A spindle rotor for 24,000 rpm is balanced after it has been built. It needs a ring at each end of the motor from which metal can be drilled.

1. Balance grade G1 at full speed. Corrections are drilled into the rim, about 3 mm across and 3 mm deep.
2. The ring sits on a plain ground shaft seat of 23.03 mm, beside the copper end ring of the motor cage. It must not creep or loosen at speed, at up to 110 °C.
3. The shaft is steel and grows 11.5e-6 per K.
4. Stray field from the winding reaches this place; the ring should not draw it in.
5. The rotor passes through a 36 mm bore on assembly. Along the shaft, ring and end ring share 10 mm.
6. Two per spindle, 3,000 a year.

Stray field rules out ordinary steel, so the ring is turned from stainless 304, which is practically non-magnetic.

That steel grows more than the shaft, and the fit has to allow for it. The 23.00 mm bore is shrunk on with 0.03 mm of interference. Warming by 90 K costs 23 × 5.5e-6 × 90 = 0.011 mm, and full speed opens the bore by less than 0.002 mm. More than half of the grip remains.

G1 at 24,000 rpm allows 1 / 2,513 mm, or 0.4 g mm for each kilogram of rotor. One 3 by 3 mm drilling takes out 0.17 g at a radius of 15.6 mm, which is 2.6 g mm. Shallower holes trim the rest.

The ring is 5.6 mm thick radially, so 2.6 mm remains under a hole, and 5 mm wide, which leaves 1 mm on each side. At 34.2 mm outside it passes the bore with 0.9 mm a side.

CAD program (FreeCAD, mm):

```python
"""Balance ring. Its rim is drilled as each built rotor's balance asks; those holes are left out"""

import FreeCAD as App
import Part
from FreeCAD import Vector

EDGE = 0.3
ROTOR_D = 35.6
ROTOR_BORE = 23
RING_L = 5

bore = ROTOR_BORE
d = ROTOR_D - 1.4
length = RING_L
edge = EDGE

ring = Part.makeCylinder(d / 2, length)
ring = ring.cut(Part.makeCylinder(bore / 2, length))
if edge:
    ring = ring.makeChamfer(edge, [e for e in ring.Edges if isinstance(e.Curve, Part.Circle)])

result = ring
Part.show(result)
```
